Behind a pusher aircraft's motor, this piece closes the tail and joins the two. From the tail's end face, on the shaft's axis, the body is 66 mm across with a 44.5 mm bore, and has four M3 threads on a 54.6 mm circle, at 45 degrees to the motor's. The motor's face lies 1.5 mm inside. It has four M3 threads, 6 mm deep, on a 25 mm circle, and four 8 mm air holes on a 30 mm circle between them. A collar 8 mm across turns with the shaft and passes through to the propeller. Peak torque is 0.85 N m, a landing loads the 0.3 kg drive with 250 N, and the motor's heat should get away. It faces rain; 300 a year.

The motor is hot and must run true to the body, which speaks for aluminium: 6061-T6 draws heat from the stator into the air stream. The piece is round, so it is turned from bar in two chuckings and then drilled. Black anodising keeps the weather off.

The flange is 3 mm thick and 66 mm across, flush with the body, with a 1 mm bevel at its rear edge. A spigot of 44.1 mm centres it in the bore with 0.2 mm all round, and its 1.5 mm height brings it to the motor's face.

A 10 mm bore clears the turning collar by 1 mm. Four 8 mm vents continue the motor's own air holes. At least 5 mm of metal stays between all holes. M3 x 10 screws pass 4.5 mm of plate and reach 5.5 mm into the motor, short of its 6 mm.

The part in build123d (millimetres):

```python
"""Motor mount. Closes the tail."""

from build123d import *

TAIL_END = -165
NOSE_TIP = 693
FUSELAGE = [(TAIL_END, 33, 33, 33, 2, 2), (-121, 39, 38, 38, 2.1, 2.1), (-50, 47, 46, 46, 2.2, 2.3), (15, 55, 53, 53, 2.3, 2.4),
            (100, 63, 61, 61, 2.4, 2.5), (200, 69, 66, 65, 2.4, 2.6), (300, 71, 67, 66, 2.4, 2.6), (420, 70, 66, 65, 2.4, 2.6),
            (530, 66, 60, 61, 2.4, 2.7), (580, 62, 54, 54, 2.4, 2.9), (620, 56, 46, 44, 2.3, 3.1), (650, 47, 37, 36, 2.2, 3),
            (672, 35, 26, 28, 2.1, 2.6), (686, 21, 15, 18, 2, 2.2), (691, 11, 8, 10, 2, 2), (NOSE_TIP, 3, 2, 3, 2, 2)]
MOTOR_CROSS = 25
MOUNT_T = 3
MOUNT_SPIGOT = 1.5
MOUNT_CIRCLE = 54.6
TAIL_BORE = 44.5
VENT_D, VENT_CIRCLE, MOUNT_BORE, MOUNT_BEVEL, M3_CLEAR, EDGE_BREAK = 8, 30, 10, 1, 3.4, 0.3
MOUNT_R, SPIGOT_R = FUSELAGE[0][1], TAIL_BORE / 2 - 0.2

with BuildPart() as p:
    with BuildSketch(Plane.XZ):
        Polygon((0, -MOUNT_T), (MOUNT_R - MOUNT_BEVEL, -MOUNT_T), (MOUNT_R, MOUNT_BEVEL - MOUNT_T), (MOUNT_R, 0), (SPIGOT_R, 0),
                (SPIGOT_R, MOUNT_SPIGOT - EDGE_BREAK), (SPIGOT_R - EDGE_BREAK, MOUNT_SPIGOT), (0, MOUNT_SPIGOT), align=None)
    revolve(axis=Axis.Z)
    with Locations((0, 0, MOUNT_SPIGOT)):
        Hole(MOUNT_BORE / 2)
        with PolarLocations(MOTOR_CROSS / 2, 4):
            Hole(M3_CLEAR / 2)
        with PolarLocations(MOUNT_CIRCLE / 2, 4, 45):
            Hole(M3_CLEAR / 2)
        with PolarLocations(VENT_CIRCLE / 2, 4, 45):
            Hole(VENT_D / 2)

result = p.part
```
